The lower mast of a forklift is a welded box of two 20 mm side cheeks and a 15 mm back plate. A window in the back plate, z 190 to 576 above the floor, leaves a strip 78 mm wide at each side. The load tips the mast forward with about 16 kN m, which puts the box's two rear corners in tension beside that window. Design the piece that reinforces one such corner from behind.

It goes on the back plate's flat rear face, next to the plate's outer edge. M20 bolt heads stand inside the cheeks at z 140 and need a wrench. Behind the plate there is free room. Indoor use, painted with the mast. We need 600 a year.

Tension at a corner calls for more steel far from the bending axis, so I stand a rib on edge behind the strip instead of laying a doubler on it. A rib 15 mm thick and 36 mm deep makes the 78 × 15 mm strip about fifteen times stiffer against bowing: 320,000 mm⁴ against 22,000.

It runs from z 235 to 570, along most of the window's height. The lower end stays 78 mm above the bolt heads, so a wrench still swings. The upper end slopes off at 45° with a rounded shoulder. The added section fades out there, and the plate is not loaded suddenly at the end of a weld.

The part is a flat laser blank in S235, as thick as the plate it joins. It has no holes or bends, and the same blank serves either corner.

The part in FreeCAD (millimetres):

```python
"""Back rib."""

import FreeCAD as App
import Part
from FreeCAD import Vector

BACK_PLATE_T = 15
RIB_W = 36
RIB_Z = 235
RIB_TOP = 570

profile = Part.makePolygon([
    Vector(0, 0, RIB_Z),
    Vector(0, 0, RIB_TOP),
    Vector(0, -RIB_W, RIB_TOP - RIB_W),
    Vector(0, -RIB_W, RIB_Z),
    Vector(0, 0, RIB_Z),
])
rib = Part.Face(profile).extrude(Vector(BACK_PLATE_T, 0, 0))

for z, radius in ((RIB_TOP - RIB_W, 20), (RIB_Z, 10)):
    corner = Vector(BACK_PLATE_T / 2, -RIB_W, z)
    edges = [e for e in rib.Edges if e.CenterOfMass.distanceToPoint(corner) < 1e-4]
    rib = rib.makeFillet(radius, edges)

result = rib
Part.show(result)
```
